Between the side of a drone's body and the hand-turned collar of its arm, a bare metal arm root needs a light cover against rain and knocks. The cover starts in a round pocket, 46.2 mm in diameter and at least 3 mm deep, in a plastic bracket; from the pocket's floor, the collar, 39 mm across, begins 90 mm out and must turn freely, and the root on the same axis is up to 30 mm thick and moves slightly under load. It carries nothing but itself, and 200 a year are wanted.

Since it carries no load, the cover can be a thin tube bonded into the pocket. It is 46 mm across at the foot, which leaves 0.2 mm for adhesive, and tapers to 42 mm at the outer end.

The length is 89 mm, so the collar turns 1 mm clear of it. At that end a 3 mm deep lip narrows the bore to 37 mm. This narrows the opening towards the collar and still leaves 3.5 mm round the root.

The wall is about 1.5 mm elsewhere. The inside follows the outer taper. Printing in PA12 makes it without tooling, which suits 200 a year. It is painted afterwards.

The part in build123d (millimetres):

```python
"""Side boss."""

from build123d import *

COLLAR_R = 192
HALF_W = 100
BOSS_D, BOSS_END_D, BOSS_BORE, BOSS_END = 46, 42, 37, COLLAR_R - 1


def half_section(points):
    """For a revolve about z, from (diameter, z) corners."""
    with BuildSketch(Plane.XZ) as section:
        Polygon(*[(d / 2, z) for d, z in points], align=None)
    return section.sketch


length = BOSS_END - HALF_W - 2
with BuildPart() as boss:
    revolve(half_section([(BOSS_D - 1, 0), (BOSS_D, 0.5), (BOSS_D, 24), (BOSS_END_D, length - 0.6), (BOSS_END_D - 1.2, length), (BOSS_BORE, length), (BOSS_BORE, length - 3), (BOSS_END_D - 2.7, length - 5), (BOSS_D - 3, 24), (BOSS_D - 3, 0)]), Axis.Z)

result = boss.part
```
